One frame a year, for the rear of an aircraft body. It ties together the rear wing joints, the main landing gear and both engine mounts.

Positions are mm out from the centreline, on both sides, and height from the chord plane. The space inside the skins reaches from -116 to 99 at the centre and from -29 to 36 at 482 out.

M8 screws:
- wing posts: 448 and 472 out, heights 20 and -2
- engine mounts: 237 out, heights 43 and -22
- gear rails: 290 out, heights -30 and -58

An equipment tray needs M4 threads at 200 out, height -51. Ribs 3 mm thick, with tabs 30 mm high centred at height 3, plug in at 227.4 and 414 out. Between 284 and 376 out, a panel's lip hangs 2 mm below the upper skin. Leads pass 95 to 160 out, at heights 0 to 20.

Each wing post brings 300 N m, each rail 3.0 kN upward, and each mount a 1.2 kN couple.

Everything meets in one plane, so a flat plate does the job: 7075-T6, 4 mm thick, cut by laser and tapped for the tray.

The wing posts decide the thickness. Four screws, 24 mm apart across and 22 mm in height, share 300 N m at 4.6 kN each, which is 4,600 / (8 · 4) = 144 MPa of bearing. The frame is about 75 mm deep there, and bends at some 90 MPa with the holes taken out. The gear's 3.0 kN gives only 47 MPa under its two screws.

Two windows, 160 by 56 mm, let the leads through and save mass where the frame is deepest. The top edge steps down 5 mm from 280 to 380 out, to pass under the panel's lip.

Slots 3.2 mm wide take the rib tabs and line everything up for bonding. The engine ribs stand close beside the mount screws, and so stiffen the plate where the mounts pull on it.

CAD program (FreeCAD, mm):

```python
"""Rear frame, drawn flat: x is out from the centreline, y is height. Its top edge steps down under the oval panels."""

import math
import FreeCAD as App
import Part
from FreeCAD import Vector

LEFT, RIGHT = HANDS = 1, -1
TOP, BELLY = FACES = 1, -1
BOND, EDGE_FIT = 0.15, 0.05  # glue line of elastic polyurethane; the gap where a square edge meets a sloping skin
SLOT_PLAY = 0.2
CLEAR = {3: 3.4, 4: 4.5, 5: 5.5, 6: 6.6, 8: 8.4, 12: 12.5}

SWEEP = 32
CHORD = 610
TAN, COS = (f(math.radians(SWEEP)) for f in (math.tan, math.cos))
APEX_Y = 210  # where the leading edges would meet
JOINT_X = 485
KINK_X = 1260
WING_Z = 62
KINK_Y = APEX_Y + TAN * KINK_X
EDGE_HALF = 1.5  # half the thickness of a trailing edge
BODY_LENGTH, TAIL_SWEEP, TAIL_ROUND = 2286, 22, 20
NOSE_SLOPE, NOSE_ROUND, GLOVE_BLEND = 2.1, 160, 30
SHELL_WALL = 3.4
BODY_ROWS = {  # x, height, y of the crest, fullness ahead of it, hollowness behind it
    TOP: [(0, 188, 1050, 2.3, 1.7), (120, 184, 1060, 2.4, 1.8), (240, 167, 1080, 2.5, 2.0), (360, 141, 1105, 2.4, 2.2),
          (485, 122, 1130, 2.4, 2.5), (600, 114, 1150, 2.4, 2.7)],
    BELLY: [(0, 225, 940, 2.9, 1.5), (120, 220, 955, 2.9, 1.5), (240, 192, 1000, 2.4, 1.6), (360, 130, 1050, 2.2, 1.8),
            (485, 85, 1100, 2.4, 2.0), (600, 70, 1140, 2.4, 2.2)],
}
FRAME_T, RIB_T, TAB = 4, 3, 30
REAR_FRAME_Y = 1787
FRAME_HALF = 482
SIDE_RIB_X = 414
AFT_TABS = (3,)
TRAY_SCREW_Z = 22
AFT_TRAY_Z = -73
AFT_TRAY_SCREW_X = (-200, 200)
POST_T = 25
POST_SCREW_X, POST_SCREW_EDGE = (13, 37), 12
OVAL_PANEL_X = (292, 368)
PANEL_WALL = 2.7
SPAR_T = 8
SPAR_BEND_X = 565
HARD_BEND = 8  # 7075 bends to no less than 8 x its thickness
NORMAL_CHORD = CHORD * COS
SKIN_FRONT = 70
SKIN_REAR = 385
SKIN_REAR_H = 15.5
CREST_N = 195
CREST_H = {TOP: 32, BELLY: 27}
SKIN_R = {f: ((SKIN_REAR - CREST_N) ** 2 + (h - SKIN_REAR_H) ** 2) / (2 * (h - SKIN_REAR_H)) for f, h in CREST_H.items()}
RAIL_X = 290
RAIL_SCREW_Z = (-30, -58)
ENGINE_X = 237
MOUNT_T = 16
MOUNT_SCREW_Z = (43, -22)
ENGINE_RIB_X = ENGINE_X - (MOUNT_T + RIB_T) / 2 - BOND


def blend(rows, x):
    """The values of a table at x, on a smooth curve through its rows."""
    k = max([0, *(i for i in range(len(rows) - 1) if rows[i][0] <= x)])
    a, b, c, d = rows[max(k - 1, 0)], rows[k], rows[k + 1], rows[min(k + 2, len(rows) - 1)]
    step = c[0] - b[0]
    t = (x - b[0]) / step
    return [(1 + 2 * t) * (1 - t) ** 2 * b[i] + t * t * (3 - 2 * t) * c[i]
            + step * t * (1 - t) * ((1 - t) * (c[i] - a[i]) / (c[0] - a[0]) - t * (d[i] - b[i]) / (d[0] - b[0])) for i in range(1, len(b))]


def body_edges(x):
    """Leading and trailing edge of the centrebody: the forebody runs into the wing's glove."""
    forebody, glove = math.hypot(NOSE_SLOPE * x, NOSE_ROUND) - NOSE_ROUND, APEX_Y + TAN * math.hypot(x, TAIL_ROUND)
    tail = BODY_LENGTH - math.tan(math.radians(TAIL_SWEEP)) * (math.hypot(x, TAIL_ROUND) - TAIL_ROUND)
    return (forebody + glove - math.hypot(forebody - glove, GLOVE_BLEND)) / 2, tail


def body_zone(x, s, face):
    """y and z of the centrebody at the fraction s of its chord."""
    front, rear = body_edges(x)
    rows = BODY_ROWS[face]
    height, crest, full, hollow = blend([(-rows[1][0], *rows[1][1:]), *rows], abs(x))
    y = front + s * (rear - front)
    if y < crest:
        return y, face * height * math.sqrt(max(1 - ((crest - y) / (crest - front)) ** full, 0))
    v = (y - crest) / (rear - crest)
    return y, face * (height * (1 - hollow * v ** 2 + (hollow - 1) * v ** 3) + EDGE_HALF * v ** 2)


def aerofoil(n, face):
    """Height of the outer wing's section: a round nose, the arc of the skin, and a wedge."""
    radius = SKIN_R[face]
    if n > SKIN_REAR:
        return SKIN_REAR_H + (EDGE_HALF - SKIN_REAR_H) * (n - SKIN_REAR) / (NORMAL_CHORD - SKIN_REAR)
    if n >= SKIN_FRONT:
        return CREST_H[face] - radius + math.sqrt(radius ** 2 - (n - CREST_N) ** 2)
    height, rise, k = aerofoil(SKIN_FRONT, face), SKIN_FRONT * (CREST_N - SKIN_FRONT) / radius, max(n, 0) / SKIN_FRONT
    return 2 * (height - rise) * math.sqrt(k) + (2 * rise - height) * k


def panel_zone(x, s, face):
    """y and z of the inner wing, ruled from the body's side to the kink."""
    k = (abs(x) - JOINT_X) / (KINK_X - JOINT_X)
    root, kink = body_zone(JOINT_X, s, face), (KINK_Y + s * CHORD, WING_Z + face * aerofoil(s * NORMAL_CHORD, face))
    return tuple(a + k * (b - a) for a, b in zip(root, kink))


def skin(x, y, face):
    """z of the skin over a point of the plan, and its outward normal."""
    zone = body_zone if abs(x) <= JOINT_X else panel_zone

    def height(x, y):
        front, rear = zone(x, 0, face)[0], zone(x, 1, face)[0]
        return zone(x, (y - front) / (rear - front), face)[1]

    normal = Vector(height(x - 0.5, y) - height(x + 0.5, y), height(x, y - 0.5) - height(x, y + 0.5), 1)
    normal.normalize()
    return height(x, y), normal * face


def skin_z(x, y, face, depth=0):
    z, normal = skin(x, y, face)
    return z - depth / normal.z


def inside_z(x, y, face):
    """Where a frame or rib ends: just clear of the inside of the skin."""
    return skin_z(x, y, face, (SHELL_WALL if abs(x) <= JOINT_X else PANEL_WALL) + EDGE_FIT)


def steps(start, end, count):
    return [start + (end - start) * k / count for k in range(count + 1)]


def mirrored(points, hand=RIGHT):
    return [(hand * p[0], *p[1:]) for p in points]


def block(x, y, w, h):
    """A cutter through the plate, centred on (x, y)."""
    return Part.makeBox(w, h, 2 * FRAME_T, Vector(x - w / 2, y - h / 2, -FRAME_T))


def plate(outline, thickness, windows=(), slots=(), holes=()):
    """A flat piece about z = 0, with round-cornered windows and square slots (x, y, w, h), and holes (x, y, d)."""
    part = outline.extrude(Vector(0, 0, thickness))
    part.translate(Vector(0, 0, -thickness / 2))
    cutters = []
    for x, y, w, h in windows:
        window = block(x, y, w, h)
        cutters.append(window.makeFillet(min(w, h) / 3, [e for e in window.Edges if e.BoundBox.ZLength > thickness]))
    for x, y, w, h in slots:
        cutters.append(block(x, y, w + SLOT_PLAY, h + SLOT_PLAY))
    for x, y, d in holes:
        cutters.append(Part.makeCylinder(d / 2, 2 * thickness, Vector(x, y, -thickness)))
    return part.cut(cutters)


def room(plan, u, thickness, face):
    """How far a plate that stands on plan(u, w) can reach toward the skin."""
    return face * min(face * inside_z(*plan(u, w), face) for w in (-thickness / 2, thickness / 2))


def web(plan, start, end, thickness):
    """The outline of an upright plate between the skins."""
    stations = steps(start, end, max(round((end - start) / 20), 6))
    rims = [[Vector(u, room(plan, u, thickness, face), 0) for u in stations] for face in FACES]
    curves = []
    for points in rims:
        curve = Part.BSplineCurve()
        curve.interpolate(points)
        curves.append(curve.toShape())
    left, right = (Part.LineSegment(rims[0][t], rims[1][t]).toShape() for t in (0, -1))
    return Part.Face(Part.Wire([curves[0], right, curves[1], left]))


def across(y):
    return lambda u, w: (u, y + w)


def tab_slots(x, heights):
    return [(place, z, RIB_T, TAB) for place in (x, -x) for z in heights]


def post_screws():
    """Distance from the joint, and z."""
    top, bottom = spar_root()
    return [(x, round(z)) for x in POST_SCREW_X for z in (top - POST_SCREW_EDGE, bottom + POST_SCREW_EDGE)]


def frame(y, half, windows, slots):
    holes = [(x, AFT_TRAY_Z + TRAY_SCREW_Z, 4) for x in AFT_TRAY_SCREW_X]
    paired = [(JOINT_X - x, z, CLEAR[8]) for x, z in post_screws()]
    paired += [(RAIL_X, z, CLEAR[8]) for z in RAIL_SCREW_Z]
    paired += [(ENGINE_X, z, CLEAR[8]) for z in MOUNT_SCREW_Z]
    return plate(web(across(y), -half, half, FRAME_T), FRAME_T, windows + mirrored(windows), slots,
                 holes + paired + mirrored(paired))


TRAIL_SLOPE = (body_edges(JOINT_X)[1] - KINK_Y - CHORD) / (KINK_X - JOINT_X)  # the inner trailing edge sweeps forward
TRAIL_WAY = Vector(1, -TRAIL_SLOPE, 0)
TRAIL_WAY.normalize()
POST_Y = REAR_FRAME_Y + (FRAME_T + POST_T) / 2
SPAR_CORNER = Vector(SPAR_BEND_X, POST_Y - (POST_T + SPAR_T) / 2, 0)


def aft_of(way):
    return Vector(-way.y, way.x, 0)


def spar_plan(u, w):
    """The rear spar runs along the flap's hinge."""
    point = SPAR_CORNER + TRAIL_WAY * u + aft_of(TRAIL_WAY) * w
    return point.x, point.y


def spar_setback():
    """From the corner to either end of the bend."""
    return (HARD_BEND + 0.5) * SPAR_T * math.tan(math.acos(TRAIL_WAY.x) / 2)


def spar_root():
    """Top and bottom of the spar from the joint to the end of its bend."""
    setback = spar_setback()
    return [face * math.floor(min(face * room(spar_plan, u, SPAR_T, face) for u in (-setback, setback + 10)) - 1) for face in FACES]


inner, outer = OVAL_PANEL_X[0] - 12, OVAL_PANEL_X[1] + 12
relief = [(x, round(inside_z(x, REAR_FRAME_Y, TOP)) + z) for x, z in ((inner, -5), (outer, -5), (outer, 9), (inner, 9))]
part = frame(REAR_FRAME_Y, FRAME_HALF, [(125, 10, 160, 56)], tab_slots(SIDE_RIB_X, AFT_TABS) + tab_slots(ENGINE_RIB_X, AFT_TABS))
for hand in HANDS:
    points = [Vector(x, y, -FRAME_T) for x, y in mirrored(relief, hand)]
    part = part.cut(Part.Face(Part.makePolygon(points + points[:1])).extrude(Vector(0, 0, 2 * FRAME_T)))

result = part
Part.show(result)
```
